- Closes the inboard end of a wheel hub, carries its bearing and turns with the wheel.
- Datum: z = 0 on the drum's end, positive away from the drum.
- Drum: 124 mm outside, 108 mm bore. On a 117 mm circle: six M4 from 15°, six M3 from 45°, a 3 mm dowel at 60°.
- A roller plate fits over the cap's rim: recess 124 mm wide and 4 mm deep, bore 106 mm.
- Bearing 17 × 30 × 7 mm, outer face at z = 13.5, fitted from inside.
- Magnet ring 57 × 47 × 4 mm, its free face at z = 2.5.
- Inside, fixed connectors reach z = 4.3 between 29.7 and 39.3 mm radius, and their boards, with screws, z = 1.8 between 21.5 and 46.5 mm; a rotor 102 mm across begins at z = -5.5.
- A fixed knuckle stands at z = 17.5.
- Bearing load 1.3 kN at the peak. IP44. 400 a year.

Bearing, magnet ring and spigot must share one axis, so the cap is turned from an aluminium slug and then drilled.

The 107.95 mm spigot centres it in the drum. It is 4.8 mm long and stops 0.7 mm before the rotor. Its groove is 1.2 mm deep and squeezes a 1.5 mm O-ring by 20%.

The flange is 4 mm thick, to fill the plate's recess. Inside the plate's bore the cap rises as a 105 mm dome with a 3 mm wall. Its inner face at z = 5.5 clears the connectors by 1.2 mm.

A 42 mm boss gives the bearing 6 mm of wall. Its outer lip, bored 25 mm, stops the outer ring and clears the inner one. The seat's 0.01 mm press is gone once the cap is 30 °C warmer than at assembly, so retaining compound holds the outer ring too. The boss ends at z = 15.5, 2 mm from the knuckle. A recess 1 mm deep centres the magnet ring while its glue sets, and leaves 2 mm of the dome's wall there. Black anodising protects the outside.

The part in CadQuery (millimetres):

```python
"""Inner cap."""

import math
import cadquery as cq

PLATE_AT = 23.5
HUB_W = 78
DRUM_D = 124
DRUM_BORE = 108
DRUM_PCD = 117
PLATE_SCREW_TURN, CAP_SCREW_TURN, DOWEL_TURN = 15, 45, 60
PLATE_HOLE = 4.5
CAP_HOLE = 3.4
DOWEL_SLIP = 3.1
CAP_FLANGE, CAP_SPIGOT, CAP_SPIGOT_BORE = 4, 4.8, 102
CAP_DOME_D, CAP_ROOM, CAP_WEB = 105, 5.5, 3
GROOVE_DEEP = 1.2
GROOVE_W = 2.2
GROOVE_AT = 2.2
PILOT_PLAY = 0.05
BEARING_PRESS = 0.01
INNER_BEARING, INNER_BEARING_AT = (17, 30, 7), -37  # 6903-2RS
GLUE = 0.05
ENCODER_RING = (47, 57, 4)  # the magnet ring: bore, outside, width; a fixed sensor 1.2 from its free face reads its 64 poles


def polar(r, angle):
    return r * math.cos(math.radians(angle)), r * math.sin(math.radians(angle))


def seat_d(bearing):
    """The bore that a bearing's outer ring is pressed into."""
    return bearing[1] - BEARING_PRESS


def half_section(corners):
    """Half the section of a round piece: corners are (diameter, z), with a chamfer (+) or a radius (-) third."""
    points = [cq.Vector(d / 2, z) for d, z, *_ in corners]
    section = cq.Workplane("XZ")
    for i, (point, corner) in enumerate(zip(points, corners)):
        edge = corner[2] if len(corner) == 3 else 0
        # the corners are square, so a radius starts and ends its own length from the corner
        start = point + (points[i - 1] - point).normalized() * abs(edge)
        end = point + (points[(i + 1) % len(points)] - point).normalized() * abs(edge)
        section = section.lineTo(start.x, start.y) if i else section.moveTo(start.x, start.y)
        if edge > 0:
            section = section.lineTo(end.x, end.y)
        elif edge < 0:
            section = section.tangentArcPoint((end.x, end.y), relative=False)
    return section.close()


def cap_section(bore, boss_d, centre):
    """A cap for that bore of the drum; z = 0 lies on the drum's end, and centre runs from the boss's face to the inside."""
    spigot, groove, dome = bore - PILOT_PLAY, bore - 2 * GROOVE_DEEP, CAP_ROOM + CAP_WEB
    near, far = -GROOVE_AT + GROOVE_W / 2, -GROOVE_AT - GROOVE_W / 2
    return [(CAP_SPIGOT_BORE, CAP_ROOM, 4), (CAP_SPIGOT_BORE, -CAP_SPIGOT, 0.3), (spigot, -CAP_SPIGOT, 0.5), (spigot, far), (groove, far),
            (groove, near), (spigot, near), (spigot, 0), (DRUM_D - PILOT_PLAY, 0, 0.3), (DRUM_D - PILOT_PLAY, CAP_FLANGE, 0.5),
            (CAP_DOME_D, CAP_FLANGE, -0.5), (CAP_DOME_D, dome, 1.5), (boss_d, dome, -2), (boss_d, CAP_BOSS, 1), *centre]


CAP_BOSS = HUB_W / 2 - PLATE_AT
INNER_SEAT = -INNER_BEARING_AT - PLATE_AT
ENCODER_RING_AT = INNER_SEAT - INNER_BEARING[2]
INNER_CAP_SECTION = cap_section(DRUM_BORE, 42, [(25, CAP_BOSS, 0.5), (25, INNER_SEAT), (seat_d(INNER_BEARING), INNER_SEAT),
                                                (seat_d(INNER_BEARING), ENCODER_RING_AT, 0.5),
                                                (ENCODER_RING[1] + 2 * GLUE, ENCODER_RING_AT), (ENCODER_RING[1] + 2 * GLUE, CAP_ROOM, 0.3)])

cap = (
    half_section(INNER_CAP_SECTION)
    .revolve(360, (0, 0), (0, 1))
    .copyWorkplane(cq.Workplane("XY", origin=(0, 0, CAP_FLANGE)))
    .polarArray(DRUM_PCD / 2, PLATE_SCREW_TURN, 360, 6)
    .hole(PLATE_HOLE)
    .polarArray(DRUM_PCD / 2, CAP_SCREW_TURN, 360, 6)
    .hole(CAP_HOLE)
    .pushPoints([polar(DRUM_PCD / 2, DOWEL_TURN)])
    .hole(DOWEL_SLIP)
)

result = cap
```
